Below an oven's door, this cover closes the cabinet front and holds an instrument window. It comes off for service. Datum: floor under the middle of the front face; x right, y rearward, z up, mm.

- Cabinet front y 0, sides x ±450.
- It stands on a ledge at z 149, through which M6 screws rise at x ±180, y 21.
- Two brackets meet its top from below at z 629, with M5 nuts at x ±360, y 68.
- Behind it: a fixed plate at y 93 and the side panels' edges at y 95. The door starts at z 640.
- Window: 326 x 207 clear, centred at x 0, z 462. A collar is welded round it, and four welded studs on 356 x 170 carry about 2 kg of instruments.
- M4 earth stud at x -300, y 60, pointing down inside from the top.
- Wiped with alcohol; 120 a year.

A cover 900 mm wide that is held by four screws must be stiff by its shape. It is therefore a tray: one 1 mm DC01 blank, laser-cut, folded on every side and welded at the corners from outside, then powder coated.

The sides run back 94.5 mm and stop 0.5 mm short of the side panels. The top return ends at y 92, 1 mm before the fixed plate. Its front edge is bevelled by 33 mm. Overall height is 481 mm, which leaves 10 mm under the door.

The bottom return is 32 mm deep. It rests on the ledge and holds two pressed-in M6 nuts in 8.7 mm holes, so the screws can be driven from below with nothing showing in front. The top screws pass 6.5 mm holes, which let the cover settle on its brackets. The window is cut to the collar's clear size.

CAD program (CadQuery, mm):

```python
"""Apron. The origin is the middle of the front's lower edge, at z 149 in the cabinet; x right, y up, z forward."""

import math
import cadquery as cq

ROOMY = {4: 5.5, 5: 6.5, 6: 8}
CLINCH_HOLE = 4  # for an M4 stud
WIDTH = 900
UNDERSIDE = 100
SKIN = 1
SIDE_X = WIDTH / 2
FACE_Y = 93  # the face that the door seals on
BEVEL = 33  # along the tops of door and apron
KICK_LEDGE, APRON_TOP = 32, 630
APRON_SCREW_OUT = 25
CLINCH_NUT_HOLE = 8.7
MAINS_X = 300
PAD_T = 8
TUBE = 40
PLATE_T = 3  # front plate and rear wall of the chamber
FRAME_Y = FACE_Y + PLATE_T
TOE_Y = SKIN + TUBE / 2
BASE_Z = UNDERSIDE + PAD_T + TUBE / 2
FLOOR_Z = BASE_Z + TUBE / 2
KICK_TOP = FLOOR_Z + SKIN
RAIL_HOLES = (-360, -180, 0, 180, 360)  # M5 along each cross rail
WINDOW_W, WINDOW_H, WINDOW_Z = 326, 207, 462
ENDS = RAIL_HOLES[::4]
QUARTERS = RAIL_HOLES[1::2]


def holes(y, places, d, depth=8):
    """Holes along y at these places (x, z), through the flange at that y."""
    return cq.Workplane("XZ", origin=(0, y, 0)).pushPoints(places).circle(d / 2).extrude(depth, both=True)


high, deep = APRON_TOP - KICK_TOP, FRAME_Y - SKIN - 0.5
bend = 2 * SKIN
face = [(0, 0), (high - BEVEL, 0), (high, -BEVEL)]
miter = SKIN * math.tan(math.radians(22.5))
inside = [(SKIN, -SKIN), (high - BEVEL - miter, -SKIN), (high - SKIN, -BEVEL - miter)]

# front sheet with its ledge, bevel and top flange
sheet = (
    cq.Workplane("YZ")
    .polyline([(0, -KICK_LEDGE), *face, (high, SKIN - FACE_Y),
               (high - SKIN, SKIN - FACE_Y), *inside[::-1], (SKIN, -KICK_LEDGE)])
    .close()
    .extrude(SIDE_X - SKIN - 0.2, both=True)
)
for outer, inner in zip(face, inside):
    sheet = sheet.edges(cq.selectors.NearestToPointSelector((0, *inner))).fillet(SKIN)
    sheet = sheet.edges(cq.selectors.NearestToPointSelector((0, *outer))).fillet(bend)

# corner reliefs, filled by the weld
diag = math.sqrt(0.5)
upper = high - BEVEL
relief = (
    cq.Workplane("YZ", origin=(SIDE_X - bend, 0, 0))
    .polyline([(-bend, SKIN), (-bend, -bend), (bend, -bend), (upper, -2 * bend * diag),
               (upper + (bend + SKIN) * diag, (SKIN - bend) * diag),
               (upper + (bend + SKIN) * diag, SKIN)])
    .close()
    .extrude(2 * bend)
)
sheet = sheet.cut(relief).cut(relief.mirror("YZ"))

# cheek folded down at each side
fold = (
    cq.Workplane("XZ", origin=(0, bend, 0))
    .moveTo(SIDE_X - bend - 1, 0)
    .lineTo(SIDE_X - bend, 0)
    .tangentArcPoint((bend, -bend))
    .lineTo(SIDE_X, -bend - 1)
    .lineTo(SIDE_X - SKIN, -bend - 1)
    .lineTo(SIDE_X - SKIN, -bend)
    .tangentArcPoint((-SKIN, SKIN))
    .lineTo(SIDE_X - bend - 1, -SKIN)
    .close()
    .extrude(-(upper - 2 * bend))
)
cheek = (
    cq.Workplane("YZ", origin=(SIDE_X - SKIN, 0, 0))
    .polyline([(0, -deep), (0, -bend), (upper + bend, -bend), (high, -BEVEL), (high, -deep)])
    .close()
    .extrude(SKIN)
    .edges(cq.selectors.NearestToPointSelector((SIDE_X - SKIN / 2, high, -BEVEL)))
    .fillet(bend)
    .union(fold)
)

apron = (
    sheet.union(cheek)
    .union(cheek.mirror("YZ"))
    .cut(cq.Workplane("XY", origin=(0, WINDOW_Z - KICK_TOP, 0)).box(WINDOW_W, WINDOW_H, 4 * SKIN))
    .cut(holes(high, [(x, APRON_SCREW_OUT - FACE_Y) for x in ENDS], ROOMY[5]))
    .cut(holes(SKIN, [(x, -TOE_Y) for x in QUARTERS], CLINCH_NUT_HOLE))
    .cut(holes(high - SKIN, [(-MAINS_X, -60)], CLINCH_HOLE))
)

result = apron
```
